Two swinging arms carry the pressing roller of a bench machine's edge folder. Both turn on one fixed 8 mm rod, whose ends lie in 8.2 mm holes in the cheeks of a steel tray. We need the part that stops each arm from wandering along the rod toward its cheek.

Measured along the rod from the cheek's inner face, the arm's flat side is at 13.9 mm. The arm swings 6° and must stay free, with less than 1 mm of play toward the cheek. The tray's floor lies 8.5 mm below the rod's axis. The only load is a sideways push on the roller, about 20 N. It runs dry, indoors. Each machine has two, so we need 400 a year.

This is a plain distance piece, so I look for a tube that only has to be sawn. Aluminium 6061 tube, 12 mm outside with a 1.5 mm wall, does it.

The length is 13.3 mm. In the 13.9 mm gap that leaves 0.6 mm of end play, so the arm cannot bind. The 9 mm bore clears the rod by 0.5 mm all round and needs no reaming. The end face, from 9 to 12 mm, is wider than the 8.2 mm hole in the cheek, so the sleeve cannot slip into it. Hanging on the rod, it still clears the tray's floor by about 2 mm.

The face area is about 49 mm², so 20 N presses with only 0.4 MPa. Both ends are the same, and it fits either side.

The model, in CadQuery:

```python
"""Arm sleeve."""

import cadquery as cq

SKIN = 1.5
HOOD_HALF = 371
HOOD_T = 1.2
TRAY_HALF = HOOD_HALF - HOOD_T - 0.4
ADJUST_X = 346
SLEEVE_D = 12
SLEEVE_WALL = 1.5
ARM_W = 16
SLEEVE_L = TRAY_HALF - SKIN - ADJUST_X - ARM_W / 2 - 0.6
d = SLEEVE_D
bore = SLEEVE_D - 2 * SLEEVE_WALL
length = SLEEVE_L

tube = cq.Workplane("XY").circle(d / 2).circle(bore / 2).extrude(length)

result = tube
```
